This is the front left quarter of a drone's shell, from x −15 to the head's joint at x 205. It keeps rain out and steadies one arm. It is bonded to the front right quarter at y 0 and to the rear left one at x −15. Coordinates start at the craft's centre, on the arms' level: x forward, y left, z up.

- Flat belly at z −75. The shell is about 97 mm wide each side at x −15 and 100 at x 205, where its crown is at z 116.
- Keel on the floor, with a 72 × 14 × 3 mm plate below it at x 66, y 46.
- Spar: 35 mm tube at 45°, level when the hull is 9° nose up. It ends 305 mm out and pushes up with 160 N. Two 3 mm rivets also hold it, 50 mm short of its end.
- Hatch: above z 70 back from x 135; M3 at x 113, y 70, z 68.5.
- Head: M4 at y 97, z 4 and y 36, z 98; its bulkhead M3 at y 84, z −24.
- Pod: M3 at x 138, y 26.
- Holes through the floor into the pod: 4 mm at x 175, y 30 for the barometer's air, and 5 mm at x 140, y 0 for the beacon's lead.
- Satellite receiver under the crown, top at z 111: M3 at x 150 and 184, y 17.
- Switch: 12 mm barrel at x 8, y 98, z 5.

Fifty a year.

A double-curved shell with an arm shoulder and a dozen seats, fifty times a year, suits printing in PA12 powder. A mould would need loose pieces for the shoulder and bosses.

The wall is 1.3 mm. The floor is 3 mm, so that the plate under the keel lies in it and locates the quarter. One pocket thins the floor to 1.3 mm where nothing bears. It prints standing on its rear flange, which keeps that floor true.

The shoulder runs whole to the spar's end and blends into the flank with a 22 mm radius. It holds the tube on a bonded seat 35 mm long; 160 N over 35 × 35 mm is only 0.13 MPa. Behind the seat the shoulder is hollow, over 37 mm across, and only its two rivet bosses come in to 36.2 mm, so the spar can find its own line.

Two 3 mm pegs set the joint to the rear quarter. A low wall round the hatch opening leads away water that passes the seal. The screws of hatch and bulkhead and the head's side screw go into brass inserts, as threads in nylon wear.

The model, in build123d:

```python
"""Hull front left."""

import functools
import math
from bisect import bisect
from itertools import accumulate
from build123d import *

CUT = Mode.SUBTRACT
FAR = 400
ARM_Z = 350  # arm axes above the floor
TRIM = 9  # the hull stands nose up, so that it lies level in cruise
ROTORS = [("front right", -45, 1, -70, (5, -5)), ("rear right", -135, -1, -2, (0, 0)), ("rear left", 135, 1, -92, (0, 0)), ("front left", 45, -1, 90, (0, 0))]
WALL = 1.3
FLOOR = 3
FLANGE = 2.5
COAMING, COAMING_T = 5, 1.6  # stands round the top opening, and leads what passes the seal aft
DRAIN = (-248, 8)
DRAIN_D = 3
BELLY = -75
HULL_END = 205
HEAD_SEAM_HALF = 110  # the head's seam parts the hull only; the front shoulders reach past it to their collars
HULL_JOINT = -15  # bonded joint that lets a side fit the printer
HULL = [(-346, 4, -17, -9, 2.2, 2.2, -13), (-344, 12, -25, -3, 2.2, 2.2, -14), (-337, 24, -37, 7, 2.2, 2.2, -15), (-321, 37, -50, 20, 2.2, 2.3, -16),
        (-297, 49, -62, 32, 2.3, 2.4, -17), (-262, 61, -75, 45, 2.3, 2.5, -18), (-217, 72, -85, 59, 2.4, 2.7, -18), (-143, 85, -94, 78, 2.4, 3, -17),
        (-70, 93, -99, 93, 2.4, 3, -16), (0, 98, -103, 104, 2.4, 3, -15), (70, 100, -107, 112, 2.4, 3, -15), (150, 101, -113, 117, 2.4, 2.8, -15),
        (208, 100, -116, 116, 2.4, 2.6, -15), (252, 96, -109, 111, 2.4, 2.6, -18), (283, 91, -103, 102, 2.3, 2.6, -24), (311, 85, -97, 89, 2.2, 2.5, -32),
        (338, 76, -90, 68, 2.1, 2.5, -40), (362, 66, -82, 39, 1.9, 2.4, -45), (380, 56, -75, 13, 1.8, 2.4, -47), (394, 47, -69, -8, 1.8, 2.3, -47),
        (410, 34, -63, -26, 2, 2.2, -47), (420, 21, -58, -35, 2.2, 2.2, -47), (425, 10, -55, -39, 2.2, 2.2, -47)]
SHOULDER = [(80, 54, 38), (120, 44, 33), (160, 34, 28), (200, 26, 23.5), (250, 21, 20.5), (305, 19.5, 19.5)]
SHOULDER_END = SHOULDER[-1][0]
SHOULDER_SEAT = 35  # length of the spar's seat in its tip
SHOULDER_BLEND = 22
TOP_SEAM = [(-360, -18, 0), (-300, -9, 60), (-248, 17, 200), (-170, 50, 200), (-107, 62, 500), (-6, 68, 800), (135, 70, 24), (138, 140, 0), (-360, 140, 0)]
HATCH_END = 137  # where that seam passes the key's holes
JOINT_FLANGE = 2
VENT, VENT_D = (175, 30), (4, 12)  # the barometer breathes through the pod
TOP_OPENING = [(126, 66), (20, 68), (-78, 58), (-100, 50), (-226, 48), (-262, 44), (-322, 20)]
TOP_SCREWS = [(113, 70, 68.5, 20), (-88, 55, 62, 12), (-238, 44, 18, 20)]
BOSS_D = 9.5
INSERT_BOSS_D = 12
INSERT_BOSS_H = 7.5
INSERT_GRIP = 4
HEAD_SCREWS = [(-97, 4), (97, 4), (0, -111)]  # y, z
HEAD_LOBE = 7.5
BROW_SCREW, BROW_BOSS = (36, 98), (12, 5, 11)  # y, z of two more, put in from the hatch; width of their bosses, and length in hull and cap
KEY_HOLE = 8  # for those screws and their key, under the hatch's front edge
BLISTER_END = 164
HEAD_RIM = 9
HEAD_LAND = 8
HEAD_SPIGOT = 1.5  # the side lands enter hull and cap so far, and locate them
BULKHEAD_SCREW = (84, -24)  # y, z; keeps the bulkhead on while the cap is off
PEGS = [(-92, -35), (-90, 15)]
SLOT_PLAY, HEAD_HOLE = 1.2, 4.8  # of two pegs or spigots the second goes into a slot
TUBE_D = 35
BOND = 0.4  # on the diameter, for epoxy
SPAR_FLARE = 36.2
KEEL_T = 1.5
KEEL_HALF = 58.5
KEEL_Z = BELLY + FLOOR
KEEL_TOP = KEEL_Z + KEEL_T
FLOOR_POCKETS = [(-212, -176, 3, 34), (-160, -70, 3, 32), (-62, -28, 3, 50), (-12, 22, 3, 50), (-62, -20, 56, 76)]
FLOOR_RIB_X, FLOOR_RIB = 153, [(4, 0), (10, 18), (57, 18), (60, 6), (68, 6), (71, 18), (100, 18), (100, 0)]
FRONT_LEG = dict(root=(27, 105), knee=(217, 263), foot=286, bolts=66)
REAR_LEG = dict(root=(-153, -69), knee=(-346, -301), foot=-287, bolts=-105)
LEG_BOLT_Y = 46
LEG_DOUBLER = (72, 14)
DOUBLER_PLAY = 0.3
SOCKET_SHANK = 57
SHOULDER_RIVETS = [(-50, -110), (-50, 110)]
RIVET_HOLE, RIVET_SEAT = 3.1, 20
PDB = (104, 84, 1.6)
PDB_X = -174
TAIL_FLANGE_END = PDB_X - PDB[0] / 2 - 3  # the flange along the tail's keel stops short of the board
POD_SCREWS = [(-168, 26), (-20, 26), (138, 26)]
BEACON_WAY = (140, 0, 5)
DECK_Z = -30
DECK_HOLES = [(-232, 22), (-288, 22)]
SWITCH_AT = (8, 98, 5)
SWITCH_LEAN = 3
SWITCH_D = 12
GNSS_X = 167
GNSS_TOP = 111
GNSS_HOLES = 17
GNSS_SEAT = 115.5
AERIAL_AT = (-264, 48, -57)
AERIAL_LEAN = (17, 10)
AERIAL_SINK, AERIAL_BOSS = 2, (15, 7)


def polar(radius, degrees):
    return radius * math.cos(math.radians(degrees)), radius * math.sin(math.radians(degrees))


def both(points):
    """Each point and its mirror image across the centre plane."""
    return [(p[0], side * p[1], *p[2:]) for p in points for side in (-1, 1)]


def round_trip(half):
    return [*half, *((p[0], -p[1], *p[2:]) for p in reversed(half))]


BODY = Pos(0, 0, ARM_Z) * Rot(0, -TRIM, 0)
ARMS = [Pos(0, 0, ARM_Z) * Rot(0, 0, r[1]) for r in ROTORS]
JOINTS = [arm * Pos(SHOULDER_END, 0, 0) * Rot(0, 90, 0) for arm in ARMS]
FLIP = Rot(180, 0, 0)
FORWARD = Rot(0, 90, 0)


def rivets(stations, radius):
    """Rivets in a tube's wall, heads outward, in the frame of an arm joint."""
    return [Pos(0, 0, along) * Rot(0, 0, turn) * Pos(radius, 0, 0) * FORWARD for along, turn in stations]


def aerial_seat(side):
    x, y, z = AERIAL_AT
    return Pos(x, side * y, z) * Rot(side * AERIAL_LEAN[1], AERIAL_LEAN[0], 0) * FLIP * Pos(0, 0, -AERIAL_SINK)


SWITCH_SEAT = Pos(*SWITCH_AT) * Rot(SWITCH_LEAN - 90, 0, 0)


def section(row, count=16):
    """A smooth closed outline across x, through points at even steps; it starts on the left flank."""
    x, half, keel, crown, full_top, full_low, mid = row
    fine = []
    for k in range(801):
        high, full = (keel - mid, full_low) if k < 400 else (crown - mid, full_top)
        cos, sin = polar(1, 180 * k / 800)
        fine.append(Vector(x, -half * round(abs(sin), 12) ** (2 / full), mid + high * abs(cos) ** (2 / full)))
    run = [0, *accumulate((b - a).length for a, b in zip(fine, fine[1:]))]
    spots = [(bisect(run, s := run[-1] * k / count) - 1, s) for k in range(1, count)]
    right = [fine[0], *(fine[i] + (fine[i + 1] - fine[i]) * ((s - run[i]) / (run[i + 1] - run[i])) for i, s in spots), fine[-1]]
    left = [Vector(x, -p.Y, p.Z) for p in right[-2:0:-1]]
    points = left[count // 2:] + right + left[:count // 2]
    return Wire([Edge.make_spline(points, periodic=True, parameters=list(range(2 * count + 1)))])


def even(rows, count):
    """Rows at gentle steps, closer toward the ends, on curves through the given ones that never overshoot them."""
    steps = [math.hypot(b[0] - a[0], max(abs(v - u) for u, v in zip(a[1:4], b[1:4]))) for a, b in zip(rows, rows[1:])]
    rates = [[(v - u) / h for u, v in zip(a, b)] for a, b, h in zip(rows, rows[1:], steps)]
    slopes = [rates[0], *([2 * p * q / (p + q) if p * q > 0 else 0 for p, q in zip(a, b)] for a, b in zip(rates, rates[1:])), rates[-1]]
    out = []
    for i in range(count):
        share, k = i / (count - 1), 0
        s = sum(steps) * (share - 0.08 * math.sin(2 * math.pi * share))
        while k < len(steps) - 1 and s > steps[k]:
            s, k = s - steps[k], k + 1
        t, h = s / steps[k], steps[k]
        out.append([(1 + 2 * t) * (1 - t) ** 2 * a + t * (1 - t) ** 2 * h * p + t * t * (3 - 2 * t) * b + t * t * (t - 1) * h * q for a, b, p, q in zip(rows[k], rows[k + 1], slopes[k], slopes[k + 1])])
    return out


def inset(rows, wall):
    """The rows of the room inside a wall; tips too slim for a room stay solid."""
    out = []
    for before, row, after in zip([rows[0], *rows], rows, [*rows[1:], rows[-1]]):
        half, keel, crown = (wall * math.hypot(1, (after[i] - before[i]) / (after[0] - before[0])) for i in (1, 2, 3))
        inner = [row[0], row[1] - half, row[2] + keel, row[3] - crown, *row[4:]]
        if inner[1] > 12 and min(inner[3] - inner[6], inner[6] - inner[2]) > 5:
            out.append(inner)
    return out


def body(rows, wall=0, count=36):
    """The right half of a smooth body along x, or of the room inside its wall."""
    rows = even(rows, count)
    return Solid.make_loft([section(row) for row in (inset(rows, wall) if wall else rows)]).split(Plane.XZ, Keep.TOP)


def hollowed(outside, room):
    """Half a shell: the skins of a half body and of the room in it, joined by their rim in the centre plane."""
    middle = lambda f: f.geom_type == GeomType.PLANE and abs(f.center().Y) < 1e-4 and abs(f.normal_at().Y) > 0.99
    rim = outside.faces().filter_by(middle)[0].cut(*room.faces().filter_by(middle))
    return Solid(Shell([*(f for f in outside.faces() + room.faces() if not middle(f)), *rim.faces()]))


def row_at(rows, x):
    rows = even(rows, 200)
    a, b = next((a, b) for a, b in zip(rows, rows[1:]) if b[0] > x)
    return [u + (v - u) * (x - a[0]) / (b[0] - a[0]) for u, v in zip(a, b)]


def hull_face(x, less):
    """The hull's section at x, drawn in by so much."""
    row = row_at(HULL, x)
    return Face(section([x, row[1] - less, row[2] + less, row[3] - less, *row[4:]]))


def shoulder(arm, wall):
    rows = [(r, wide - wall, high - wall) for r, wide, high in SHOULDER]
    whole = Solid.make_loft([Wire([Edge.make_ellipse(wide + 0.01, high, Plane((r, 0, 0), (0, 1, 0), (1, 0, 0)))]) for r, wide, high in rows])
    if wall:
        whole = whole.split(Plane.YZ.offset(SHOULDER_END - SHOULDER_SEAT), Keep.BOTTOM)
    return whole.moved(BODY.inverse() * arm).split(Plane.XZ.offset(10), Keep.TOP)


@functools.cache
def flank(wall):
    """The right half of the hull with its two blended shoulders, or of the room inside."""
    with BuildPart() as half:
        add(body(HULL, wall))
        for arm in ARMS[:2]:
            add(shoulder(arm, wall))
        roots = [e for e in half.edges() if e.length > 200 and e.bounding_box().max.Y < -30 and e.bounding_box().min.Y > -125]
        fillet(roots, SHOULDER_BLEND + wall)
    return half.part


def rounded(points):
    """A flat face through (x, y, corner radius)."""
    face = Face(Wire.make_polygon([p[:2] for p in points]))
    for x, y, radius in points:
        if radius:
            face = face.fillet_2d(radius, [face.vertices().sort_by_distance((x, y, 0))[0]])
    return face if face.normal_at().Z > 0 else -face


def zone(seam, grow=0):
    """All that lies within a seam, across the hull but short of the arms."""
    with BuildPart() as prism:
        with BuildSketch(Plane.XZ):
            add(rounded(seam))
            if grow:
                offset(amount=grow, kind=Kind.INTERSECTION)
        extrude(amount=110, both=True)
    return prism.part


def post(x, y, z0, z1, d):
    return Solid.make_cylinder(d / 2, abs(z1 - z0), Plane((x, y, min(z0, z1))))


def rod(place, d, start, end):
    """A cylinder on the z axis of a place."""
    return post(0, 0, start, end, d).moved(place)


def block(x0, x1, y0, y1, z0, z1):
    return Solid.make_box(x1 - x0, y1 - y0, z1 - z0, Plane((x0, y0, z0)))


def slotted(place, d, start, end):
    """A hole on the z axis of a place, with play along its x axis."""
    with BuildPart() as hole:
        with BuildSketch(Plane.XY.offset(start)):
            SlotOverall(d + SLOT_PLAY, d)
        extrude(amount=end - start)
    return hole.part.moved(place)


def head_screw(y, z):
    return Pos(0, y, z) * FORWARD * Rot(0, 0, 90)


BROW_SEATS = [head_screw(y, z) for _, y, z in both([(0, *BROW_SCREW)])]


def brow_boss(start, end):
    """On the right; it runs up into the skin."""
    (y, z), width = BROW_SCREW, BROW_BOSS[0]
    with BuildPart() as boss:
        with BuildSketch(Plane.YZ.offset(start)):
            with Locations((-y, z + width)):
                SlotCenterToCenter(2 * width, width, rotation=90)
        extrude(amount=end - start)
    return boss.part


def insert_hole(place, d=3, deep=INSERT_GRIP, room=6):
    """For a heat-set insert whose face lies at a place, with room for the screw's tip."""
    return turned((0, 0.01), (d + 1, 0.01), (d + 1, -deep), (d + 0.3, -deep), (d + 0.3, -room), (0, -room)).solid().moved(place)


def top_opening(grow=0):
    with BuildSketch() as plan:
        add(rounded(round_trip([(x, y, 8) for x, y in TOP_OPENING])))
        if grow:
            offset(amount=grow)
        with Locations(*both([s[:2] for s in TOP_SCREWS])):
            Circle(INSERT_BOSS_D / 2 + 1 - grow, mode=CUT)
    return plan.sketch


@functools.cache
def hull_side():
    """The right side, from the tail to the head's seam."""
    joints = [BODY.inverse() * joint for joint in JOINTS[:2]]
    rivet_seats = [joint * place for joint in joints for place in rivets(SHOULDER_RIVETS, RIVET_SEAT)]
    side_screw, gnss = head_screw(*HEAD_SCREWS[0]), [(GNSS_X + way * GNSS_HOLES, -GNSS_HOLES) for way in (-1, 1)]
    bulkhead_screw, jack = head_screw(-BULKHEAD_SCREW[0], BULKHEAD_SCREW[1]), aerial_seat(-1)
    with BuildPart() as frame:  # the flange of the bonded joint
        add(block(HULL_JOINT - FLANGE, HULL_JOINT + FLANGE, -FAR, 1, -FAR, FAR))
        extrude(hull_face(HULL_JOINT, 11), amount=10, both=True, mode=CUT)
        add(block(-FAR, FAR, -KEEL_HALF - 2, 2, -FAR, FAR), mode=CUT)
    with BuildPart() as room:
        add(flank(WALL))
        split(bisect_by=Plane.XY.offset(KEEL_Z), keep=Keep.TOP)
        split(bisect_by=Plane.YZ.offset(HULL_END - FLANGE), keep=Keep.BOTTOM)
        add(zone(TOP_SEAM, FLANGE), mode=CUT)
        add(frame.part, mode=CUT)
        with BuildSketch(Plane.YZ.offset(FLOOR_RIB_X)):
            Polygon(*((-y, KEEL_Z + high) for y, high in FLOOR_RIB), align=None)
        extrude(amount=FLANGE, mode=CUT)
        bosses = [*(post(x, -y, z - INSERT_BOSS_H, z + 10, INSERT_BOSS_D) for x, y, z, _ in TOP_SCREWS), *(post(x, -y, -FAR, DECK_Z, 8) for x, y in DECK_HOLES),
                  *(post(x, y, GNSS_TOP, FAR, 9) for x, y in gnss), rod(side_screw, 12, HULL_END - 13, FAR), rod(bulkhead_screw, 9, HULL_END - 8, FAR),
                  brow_boss(HULL_END - BROW_BOSS[1], FAR),
                  rod(jack, AERIAL_BOSS[0] + 2, -FLANGE, 20), *(rod(place, BOSS_D, -4, 4) for place in rivet_seats)]
        add([*bosses, block(-FAR, TAIL_FLANGE_END, -FLANGE, 1, -FAR, -56), block(100, FAR, -JOINT_FLANGE, 1, GNSS_TOP + 0.5, FAR)], mode=CUT)  # and flanges along the tail's keel and the crown
    with BuildPart() as blister:  # holds the insert of the head's side screw
        with BuildSketch(Plane.XZ):
            with BuildLine():
                Spline((HEAD_LOBE, HULL_END), (0.8 * HEAD_LOBE, BLISTER_END + 14), (1, BLISTER_END), tangents=((0, -1), (-1, -0.6)))
                Polyline((1, BLISTER_END), (0, BLISTER_END), (0, HULL_END), (HEAD_LOBE, HULL_END))
            make_face()
        revolve(axis=Axis.Z)
    with BuildPart() as coaming:
        extrude(top_opening(COAMING_T), amount=FAR / 4, both=True)
        add(zone(TOP_SEAM, 1), mode=Mode.INTERSECT)
        add(zone(TOP_SEAM, -COAMING), mode=CUT)
        split(bisect_by=Plane.XZ, keep=Keep.TOP)
    with BuildPart() as skin:
        add(flank(0))
        split(bisect_by=Plane.XY.offset(BELLY), keep=Keep.TOP)
        add(block(HULL_END, HULL_END + FAR, -HEAD_SEAM_HALF, 1, -FAR, FAR), mode=CUT)
        add(zone(TOP_SEAM), mode=CUT)
    with BuildPart() as side:
        add(hollowed(skin.part, room.part))
        add([blister.part.moved(side_screw), coaming.part, rod(jack, AERIAL_BOSS[0], -AERIAL_BOSS[1], 0)])
        add(rod(BROW_SEATS[0], KEY_HOLE + 2 * COAMING_T, HATCH_END - COAMING, HATCH_END + 1))  # leads water round the key's hole
        extrude(Pos(0, 0, DECK_Z + 6) * top_opening(), amount=FAR, mode=CUT)
        with BuildPart(mode=CUT):  # the way in from the head
            extrude(hull_face(HULL_END - 1, HEAD_RIM), amount=FLANGE, both=True)
            split(bisect_by=Plane.XY.offset(BELLY + HEAD_RIM), keep=Keep.TOP)
            add([rod(side_screw, 2 * HEAD_LOBE + 2, 0, FAR), rod(bulkhead_screw, 2 * HEAD_LOBE + 3, 0, FAR), brow_boss(0, FAR)], mode=CUT)
        seats = [*(post(x, -y, z, z + 12, BOSS_D + 0.6) for x, y, z, _ in TOP_SCREWS), *(post(x, y, GNSS_SEAT, FAR, 6.5) for x, y in gnss),
                 rod(jack, 12, 0, 20), rod(jack, 10.5, -20, -FLANGE), *(rod(joint, TUBE_D + BOND, -SOCKET_SHANK, 1) for joint in joints),
                 *(rod(joint, SPAR_FLARE, -SOCKET_SHANK, -SHOULDER_SEAT - 1) for joint in joints),
                 *(rod(place, 6.8, 0, 4) for place in rivet_seats), rod(side_screw, HEAD_LAND + 0.5, HULL_END - HEAD_SPIGOT, FAR)]
        add(seats, mode=CUT)
        holes = [*(insert_hole(Pos(x, -y, z)) for x, y, z, _ in TOP_SCREWS), *(insert_hole(Pos(x, -y, DECK_Z)) for x, y in DECK_HOLES),
                 insert_hole(side_screw * Pos(0, 0, HULL_END - HEAD_SPIGOT), 4, 6, 9), insert_hole(bulkhead_screw * Pos(0, 0, HULL_END)),
                 *(post(x, y, GNSS_TOP - 1, FAR, 3.4) for x, y in gnss), *(post(x, -y, BELLY - 1, KEEL_TOP, 3.6) for x, y in POD_SCREWS),
                 post(*BEACON_WAY[:2], BELLY - 1, KEEL_TOP, BEACON_WAY[2]), post(DRAIN[0], -DRAIN[1], BELLY - 1, KEEL_TOP, DRAIN_D),
                 rod(jack, 6.5, -FLANGE - 1, 1), *(rod(place, RIVET_HOLE + 0.1, -4, 1) for place in rivet_seats),
                 post(VENT[0], -VENT[1], BELLY - 1, KEEL_TOP, VENT_D[0]), rod(BROW_SEATS[0], HEAD_HOLE, GNSS_X, FAR), rod(BROW_SEATS[0], KEY_HOLE, 0, GNSS_X)]
        add(holes, mode=CUT)
        with BuildSketch(Plane.XY.offset(KEEL_Z)):  # the front doubler locates the side on the keel, and the rear one sets it straight
            for leg, play in ((FRONT_LEG, 0), (REAR_LEG, SLOT_PLAY)):
                with Locations((leg["bolts"], -LEG_BOLT_Y)):
                    SlotOverall(LEG_DOUBLER[0] + DOUBLER_PLAY + play, LEG_DOUBLER[1] + DOUBLER_PLAY)
        extrude(amount=-FLOOR, mode=CUT)
        with BuildSketch(Plane.XY.offset(KEEL_Z)):
            for x0, x1, y0, y1 in FLOOR_POCKETS:
                with Locations((x0, -y1)):
                    RectangleRounded(x1 - x0, y1 - y0, 4, align=(Align.MIN, Align.MIN))
        extrude(amount=WALL - FLOOR, mode=CUT)
    return side.part


def peg(y, z, x=HULL_JOINT):
    return Pos(x, y, z) * FORWARD


@functools.cache
def make_hull_front_right():
    with BuildPart() as hull:
        add(hull_side())
        split(bisect_by=Plane.YZ.offset(HULL_JOINT), keep=Keep.TOP)
        add([rod(peg(y, z), 3, -3, 1) for y, z in PEGS])
    return hull.part


def mirrored(part, keep=False):
    """The left-hand piece, or with keep both halves as one."""
    with BuildPart() as other:
        add(part)
        mirror(about=Plane.XZ, mode=Mode.ADD if keep else Mode.REPLACE)
    return other.part


def turned(*outline):
    """A ring or pin about z, through (diameter, z)."""
    with BuildPart() as part:
        with BuildSketch(Plane.XZ):
            Polygon(*((d / 2, z) for d, z in outline), align=None)
        revolve(axis=Axis.Z)
    return part.part


with BuildPart() as hull:
    add(mirrored(make_hull_front_right()))
    add(rod(SWITCH_SEAT, SWITCH_D + 7, -FLANGE, 0))  # seat of the main switch
    add([rod(SWITCH_SEAT, SWITCH_D + 3, 0, 5), rod(SWITCH_SEAT, SWITCH_D + 0.3, -FLANGE - 1, 1)], mode=CUT)
    add(slotted(head_screw(*HEAD_SCREWS[1]), HEAD_LAND + 0.5, HULL_END - HEAD_SPIGOT, HULL_END + 1), mode=CUT)

result = hull.part
```
